A drone's 46 g battery pack slides into a tunnel from the tail, and users swap it by hand. Design the lower part of its case; 100,000 a year.

Datum: tunnel floor at the end stop, midplane, y toward the tail. The tunnel is 28.0 mm wide there, with 2.8 mm bevels along its lower corners. Sides and floor open out by 0.55° as far as y 59.5; beyond that a hand can reach the pack, up to y 71. An ABS lid, 1.1 thick, closes it for good at height 14.35; two ribs under it, 2 mm deep, stand behind the charge board on either side of its plug.

Inside go a 24 × 57 × 12 mm cell that may swell by a tenth, with long edges rounded to 3 mm and a 2 mm protection board on its front end, and a 22.4 × 13 × 1 mm charge board with 1.6 mm corner radii, standing across the nose, rear face at y 5.6. The board's 8 × 4 mm plug pokes out forward, its top level with the lid's underside, and is pushed into a socket at the stop. Its micro-USB socket, 7.5 × 2.5, opens downward at y 2.1 to 4.6. A charge lamp at x -7.2, height 12.4, must be seen from the front.

The tray guides the pack, keeps it the right way up and protects a soft cell. ABS matches the lid, so the two weld by ultrasound without screws or glue. The lid is flat, and a flat rim against it would make for a patchy weld, so a pointed ridge runs along the rim's middle, 0.3 mm high and 0.6 mm wide at the foot, to start the melt. Spread over the rim, it makes a film less than 0.1 mm thick.

It is 69.6 mm long with 1.1 mm walls. At the wider tail the inside steps out with the outside, by 1.2 mm a side from y 60.9. A straight inside would leave the sides 2.4 mm thick there, and such lumps sink and take nearly five times as long to cool. The sides widen with the tunnel, and 2.8 mm bevels on the lower edges match the tunnel's, so an upside-down pack won't enter. The inside is 13.2 mm deep: the 12 mm cell plus a tenth.

The underside is flat while the tunnel's floor falls away, so two runners near the tail stand 0.5 to 0.6 mm proud and take up the gap. The front lower edge is bevelled as a lead-in.

Two ribs, 1.2 mm thick at the foot, stand right behind the charge board's ends and keep it upright. The push when the plug meets its socket goes almost wholly into the lid's ribs, which stand closer behind the board at the plug's height. The plug and lamp sit in notches open at the rim, so the board drops in from above. The USB socket has its own window in the floor. Ribs under the wider tail give the fingers a grip.

The part in CadQuery (millimetres):

```python
"""Battery tray. z is up and y points to the tail; the brief's datum lies at y = -14.5, z = 19.15."""

import math
import cadquery as cq

SLIGHT = math.tan(math.radians(0.6))  # on the tray's walls and ribs
SHUT_OFF = math.tan(math.radians(3))  # on a window's edges, where the halves of the mould meet
TAPER = math.tan(math.radians(0.55))  # along the battery tunnel
WALL = 1.1
WAIST = 15.8
PARTING = 39
PACK_FRONT = -14.5
PACK_HALF = 13.8
PACK_LOW = 19.2
PACK_RIM = 33.5
RIDGE = 0.3  # height of the weld's ridge, and half the width of its foot
PACK_KEY, PACK_PAD_X = 2.8, (4.5, 11.4)  # the bevel of its lower edges; x of the runners under the tray and of those on the lid
MOUTH_Y = 45
PACK_TAIL = [(15.6, 53.4, 2), (0, 55.4, 40)]
PACK = [(PACK_HALF, PACK_FRONT, 1.5), (PACK_HALF + (MOUTH_Y - PACK_FRONT) * TAPER, MOUTH_Y + 0.3), (PACK_TAIL[0][0], MOUTH_Y + 0.3), *PACK_TAIL]
GRIP_YS = (50, 51.7, 53.4)
PLUG = (8, 8, 4)
PLUG_OUT = 3.4
CHARGER = (22.4, 13, 1)
USB = (7.5, 5.2, 2.5)
CHARGE_LED = (-7.2, 4.8)
CHARGER_Y, CHARGER_Z = PACK_FRONT - PLUG_OUT + PLUG[1] + CHARGER[2], PACK_LOW + WALL + CHARGER[1] / 2


def both(half):
    """A symmetric outline from its +x half."""
    return [*half, *[(-p[0], *p[1:]) for p in half[::-1] if p[0]]]


def oblong(x0, x1, y0, y1):
    return [(x0, y0), (x1, y0), (x1, y1), (x0, y1)]


def outline(points, z=0.0, inset=0.0):
    """A closed wire at height z through counterclockwise corners (x, y) or (x, y, radius), moved in by inset."""
    runs = []
    for before, p, after in zip([points[-1], *points], points, [*points[1:], points[0]]):
        here = cq.Vector(*p[:2])
        u, v = (here - cq.Vector(*before[:2])).normalized(), (cq.Vector(*after[:2]) - here).normalized()
        corner = here + cq.Vector(-u.y - v.y, u.x + v.x) * (inset / (1 + u.dot(v)))
        if len(p) > 2:
            half, r = math.acos(u.dot(v)) / 2, max(p[2] - math.copysign(1, u.cross(v).z) * inset, 0.2)
            runs.append([corner - u * (r * math.tan(half)), corner + (v - u).normalized() * (r / math.cos(half) - r), corner + v * (r * math.tan(half))])
        else:
            runs.append([corner])
    path = cq.Workplane("XY", origin=(0, 0, z)).moveTo(runs[0][0].x, runs[0][0].y)
    for i, run in enumerate(runs):
        if i:
            path = path.lineTo(run[0].x, run[0].y)
        if len(run) > 1:
            path = path.threePointArc(run[1], run[2])
    return path.close().val()


def drafted(points, wide, narrow, inset=0.0, slope=SLIGHT):
    """An outline that is true at the height wide and draws in toward the height narrow."""
    wires = [outline(points, wide, inset), outline(points, narrow, inset + abs(narrow - wide) * slope)]
    return cq.Workplane(obj=cq.Solid.makeLoft(wires, True))


def across(points, x0, x1):
    """An outline in (y, z), drawn along x."""
    return cq.Workplane("YZ", origin=(x0, 0, 0)).polyline(points).close().extrude(x1 - x0)


def lengthwise(points, y0, y1):
    """An outline in (x, z), drawn along y."""
    return cq.Workplane("XZ", origin=(0, y1, 0)).polyline(points).close().extrude(y1 - y0)


def keyed(half, low, high, more=0.0):
    """The battery's section in (x, z), grown by more. Its lower edges are bevelled, so it goes in one way up only."""
    foot, slant = PACK_HALF - PACK_KEY, more * math.sqrt(2)
    return both([(half + more, high + more), (half + more, PACK_LOW + half + more - foot - slant), (foot + slant + low - more - PACK_LOW, low - more)])


def pack_bevel(inset=0.0):
    return lengthwise(keyed(WAIST + 2, PACK_LOW - 1, PARTING, -inset), PACK_FRONT - 1, 60)


def pack_room(inset=WALL):
    return drafted(both(PACK), PACK_RIM + 1, PACK_LOW + inset, inset - SLIGHT).intersect(pack_bevel(inset))


def weld_ridge():
    """A ridge along the middle of the rim that starts the lid's weld; its tip is 0.06 wide."""
    return drafted(both(PACK), PACK_RIM, PACK_RIM + RIDGE, WALL / 2 - RIDGE, 0.9).cut(drafted(both(PACK), PACK_RIM, PACK_RIM + 2 * RIDGE, WALL / 2 + RIDGE, -0.9))


def plug_notch():
    return drafted(oblong(-PLUG[0] / 2, PLUG[0] / 2, PACK_FRONT - 2, PACK_FRONT + 1.6), PACK_RIM - PLUG[2], PACK_RIM + 1, -0.1, -SHUT_OFF)


def lamp_notch():
    return drafted(oblong(CHARGE_LED[0] - 0.6, CHARGE_LED[0] + 0.6, PACK_FRONT - 2, PACK_FRONT + 1.6), CHARGER_Z + CHARGE_LED[1] - 0.8, PACK_RIM + 1, slope=-SHUT_OFF)


def pack_pad(face, way, x, y0, y1):
    """A runner near the tail that takes up the tunnel's taper."""
    z = lambda y: face + way * (y - PACK_FRONT) * TAPER
    return across([(y0 - 3, face - way * 0.2), (y0, z(y0)), (y1, z(y1)), (y1, face - way * 0.2)], x - 0.6, x + 0.6)


def grip_rib(y, z, high, half):
    return across([(y - 0.6, z - math.copysign(0.3, high)), (y - 0.3, z + high), (y + 0.3, z + high), (y + 0.5, z - math.copysign(0.3, high))], -half, half)


def make_battery_tray():
    usb_face = CHARGER_Y - CHARGER[2]
    lead_in = across([(PACK_FRONT - 1, PACK_LOW + 2), (PACK_FRONT - 1, PACK_LOW - 1), (PACK_FRONT + 2, PACK_LOW - 1)], -WAIST, WAIST)
    tray = (
        drafted(both(PACK), PACK_RIM, PACK_LOW)
        .intersect(pack_bevel())
        .cut(lead_in)
        .union(weld_ridge())  # before the notches, which break it
        .cut(pack_room())
        .cut(plug_notch())
    )
    # Ribs behind the charge board, and the windows of its socket and lamp
    rib = drafted(oblong(CHARGER[0] / 2 - 1.5, PACK_HALF - 0.7, CHARGER_Y + 0.05, CHARGER_Y + 1.25), PACK_LOW + 0.9, PACK_RIM - 0.3).intersect(pack_bevel(WALL / 2))
    socket = cq.Workplane("XY", origin=(0, usb_face - USB[2] / 2, PACK_LOW - 1)).rect(USB[0] + 0.4, USB[2] + 0.4).extrude(WALL + 1)
    tray = tray.union(rib).union(rib.mirror("YZ")).cut(socket).cut(lamp_notch())
    pad = pack_pad(PACK_LOW, -1, PACK_PAD_X[0], MOUTH_Y - 8, MOUTH_Y + 1)
    tray = tray.union(pad).union(pad.mirror("YZ"))
    for y in GRIP_YS:
        tray = tray.union(grip_rib(y, PACK_LOW, -0.6 - 0.6 * (y == GRIP_YS[-1]), 8))
    return tray


result = make_battery_tray()
```
